A reception robot gets a small white bow tie on its silver collar, purely as decoration. The collar is round there, about 127 mm in radius seen from above, and its wall is 2.5 mm thick. Take the tie's centre on the collar's front as datum: two 3 mm holes go through the wall, 8 mm left and right of it. A projecting neck ring begins 12 mm above the centre, so stay below that.

Children will pick at it, so it must offer no grip and no sharp corner, and it must not turn. Nobody needs to take it off again. It lives indoors and is wiped with household cleaner. Quantity: 1,500 a year.

Nothing loads this piece but fingers, so white ABS does, moulded in one shot with its pegs.

The bow is 31 mm wide, about 18 mm high at the ends and 9 mm at the knot. Its top stays about 3 mm under the neck ring. It is 4 mm thick at the tips and 3 mm at the knot. The sides lean in slightly for draft, and the last 1.2 mm is bevelled by about 1 mm, which gives fingernails little to pull on. The outer corners are rounded.

Two pegs, 2.8 mm across and 5 mm long, enter the collar's holes. Two of them stop it turning, and they reach through the 2.5 mm wall, so glue can hold along the whole hole.

The back follows the collar, and the mould's parting face takes the same curve. On the round collar the tips of a flat back would stand about 15.5²/(2 × 127) = 0.95 mm further off than the middle, and a fingernail could get in there. From top to bottom the collar is slightly hollow instead, by about 0.4 mm over the tie's height, so a back hollowed only from side to side would still leave that much open at the tips. The back is therefore hollowed from side to side to the collar's radius of 127 mm and crowned by 0.4 mm from top to bottom, so that its edge lies on the collar all round. The hollow is 1 mm deep in the middle; the knot is still 4 - 1 = 3 mm thick.

The tie fits either way up. The holes run about 2 degrees off square to the collar, which asks for 2.5 × tan 2° = 0.09 mm of play; the pegs have 3 - 2.8 = 0.2 mm.

The model, in build123d:

```python
"""Bow tie."""

import math
from build123d import *

BOW = (31, 17, 4)
BOW_KNOT = 10
BOW_PEG = 8
BOW_HOLLOW = 1  # depth in the middle of the back; a little over the 0.95 of the tips, so that the cut shapes the whole back
COLLAR = [(127.4, -9), (127, 0), (127.4, 9)]  # radius and height of the collar behind the tie
Z = Vector(0, 0, 1)


def sketch(points, plane=Plane.XY):
    """A closed outline; a third number rounds that corner, a list among the points is a spline."""
    edges, corners = [], []
    ends = [(p[0], p[-1]) if isinstance(p, list) else (p[:2], p[:2]) for p in points]
    for p, (_, here), (there, _) in zip(points, ends, ends[1:] + ends[:1]):
        if isinstance(p, list):
            edges.append(Edge.make_spline([Vector(*q) for q in p]))
        elif len(p) > 2:
            corners.append(p)
        if math.dist(here, there) > 1e-6:
            edges.append(Edge.make_line(here, there))
    face = Face(Wire(edges))
    for x, y, r in corners:
        face = face.fillet_2d(r, [face.vertices().sort_by_distance((x, y, 0))[0]])
    return plane * (face if face.normal_at().Z > 0 else -face)


def rod(d, start, way, length, end_d=None):
    plane = Plane(start, z_dir=way)
    return Solid.make_cylinder(d / 2, length, plane) if end_d is None else Solid.make_cone(d / 2, end_d / 2, length, plane)


def bow_outline(inset, z):
    w, h = BOW[0] / 2 - inset, BOW[1] / 2 + 2 - inset
    corner, knot = 3.5 - inset / 2, BOW_KNOT / 2 - 0.6 - inset
    return sketch([(w, h, corner), (0, knot, 3), (-w, h, corner), (-w, -h, corner), (0, -knot, 3), (w, -h, corner)], Plane.XY.offset(z))


def collar_front():
    """The collar behind the tie, as a round body that hollows the back."""
    level = BOW_HOLLOW - COLLAR[1][0]
    return Solid.revolve(sketch([COLLAR, (0, 9), (0, -9)], Plane.XY.offset(level)), 360, Axis((0, 0, level), (0, 1, 0)))


with BuildPart() as bow:
    loft([bow_outline(0, 0), bow_outline(0.2, BOW[2] - 1.2), bow_outline(1.3, BOW[2])], ruled=True)
    add(collar_front(), mode=Mode.SUBTRACT)
    add([rod(2.8, (s * BOW_PEG, 0, 2), -Z, 6.25) for s in (-1, 1)])  # rooted in the bow; 5 stand out of the hollow

result = bow.part
```
